To empty a grain cell, a small gearmotor turns an arm that presses down a pin on the cell's hinged floor. Motor and floor share one axis, the datum, with the frame's wall beside it. The motor's 6 mm D shaft, its flat 2.5 mm from the axis, ends 12.5 mm inside the wall. The pin is 8 mm thick, its centre 41.5 mm from the axis and its end 3.7 mm from the wall. A reed switch behind the wall finds the rest position by a disc magnet, 10 mm across and 5 mm thick, 32 mm from the axis and facing the wall. Torque is limited to 860 N mm, and the arm swings 71 degrees between fixed posts that it meets 26 mm out. Dust and falling grain surround it. 2,000 a year.

Because arm and floor turn about the same axis, the arm hardly slides on the pin and a plain straight bar will do. It is sawn from 16 x 10 mm aluminium 6061, which does not disturb the magnet's field as steel would, then drilled and tapped.

Strength does not set the section: 860 N mm at the bore gives about 2 MPa. The fittings do. Sixteen millimetres leave 5 mm beside the 6.02 mm bore for an M3 set screw, which bears on the shaft's flat, and about 3 mm on each side of the magnet. Ten millimetres of thickness take the 5 mm magnet pocket and leave 5 mm behind it. The pocket opens towards the wall, where the reed switch is.

The bar reaches 48 mm from the axis, past the pin's far side at 45.5 mm, so its end never rides on the pin.

The model, in OpenSCAD:

```openscad
// Dump arm. It drives the floor directly, so that even at stall it puts only
// 860 N mm / 40 mm = 22 N on the 49 N load cell that carries the grain cell and its floor.

$fn = 96;

MOTOR_BORE = 6.02;
DUMP_BAR = [16, 10];
DUMP_L = 48;
MAGNET_D = 10;
MAGNET_H = 5;
MAGNET_R = 32;

w = DUMP_BAR[0];
t = DUMP_BAR[1];
eps = 0.01;

module arm() {
    difference() {
        translate([-w / 2, -w / 2, 0])
            cube([DUMP_L + w / 2, w, t]);

        translate([0, 0, -eps])
            cylinder(d = MOTOR_BORE, h = t + 2 * eps);

        translate([MAGNET_R, 0, -eps])
            cylinder(r = MAGNET_D / 2 + 0.05, h = MAGNET_H + eps);

        translate([0, 0, t / 2])
            rotate([-90, 0, 0])
                cylinder(r = 1.5, h = w);
    }
}

arm();
```
